Each free wheel of a small tracked vehicle is a pair of equal discs, held 17 mm apart by three posts with M3 threads on an 8.5 mm radius. Design the disc.

It turns on a ball bearing with a 7 mm outer ring, 2.5 mm wide including a flange of 8.2 × 0.6 mm. The flange goes on the side away from the posts, and nothing of the bearing should stand out between the discs. The track wraps the wheel as a polygon whose flats lie 23.5 mm from the axis. Guide horns on the track pass between the discs.

The wheel carries up to 78 N, shared by its two discs. In turns the horns push sideways on a rim with up to 12 N. Keep it light. Dry rooms, some dust. We use 16,000 discs a year.

At 16,000 a year a compound die pays for itself, and it cuts rim, windows and holes in one stroke, true to each other. The disc is 2 mm aluminium 5052-H32, anodised.

The diameter is 47 mm, so the track's flats rest on the rim. The thickness follows from the bearing: behind its flange the ring is 1.9 mm long and stays within the 2 mm sheet.

A punched hole is too rough to seat a bearing, so this one is reamed to 6.99 mm, a light press on the 7 mm ring. A 0.3 mm chamfer on the flange side leads the ring in.

Three windows of 70 degrees, from 11 to 18.5 mm radius, take out mass. They leave a 5 mm rim against the horns' push and three broad spokes in line with the posts' 3.2 mm screw holes. One spoke also has a 3 mm index hole.

The part in OpenSCAD (millimetres):

```openscad
// Wheel disc.

$fn = 192;

disc_t = 2;
wheel_d = 47;
window_r = [11, 18.5];
window_angle = 70;
window_round = 1;
spokes = 3;
index_d = 3;
wheel_screw_r = 8.5;
wheel_index_r = 17;
m3_clear = 3.2;
seat_d = 6.99;  // reamed, a light press on the outer ring, which its flange and the axle also keep in
lead_in = 0.3;
eps = 0.01;

function polar(r, angle) = [r * cos(angle), r * sin(angle)];

module window() {
    offset(r = window_round) offset(delta = -window_round)
        intersection() {
            difference() {
                circle(r = window_r[1]);
                circle(r = window_r[0]);
            }
            polygon([[0, 0], polar(wheel_d, -window_angle / 2), polar(wheel_d, window_angle / 2)]);
        }
}

// Three windows, a screw hole on each spoke, and the index hole on the spoke along x.
module disc_openings(screw_r, index_r) {
    for (i = [0 : spokes - 1]) {
        rotate(180 / spokes + i * 360 / spokes)
            window();
        rotate(i * 360 / spokes)
            translate([screw_r, 0])
                circle(d = m3_clear);
    }
    translate([index_r, 0])
        circle(d = index_d);
}

// seat of an MF74ZZ
module seat() {
    translate([0, 0, -eps])
        cylinder(h = disc_t + 2 * eps, d = seat_d);
    translate([0, 0, disc_t - lead_in])
        cylinder(h = lead_in + eps, r1 = seat_d / 2, r2 = seat_d / 2 + lead_in + eps);
}

difference() {
    linear_extrude(disc_t)
        difference() {
            circle(d = wheel_d);
            disc_openings(wheel_screw_r, wheel_index_r);
        }
    seat();
}
```
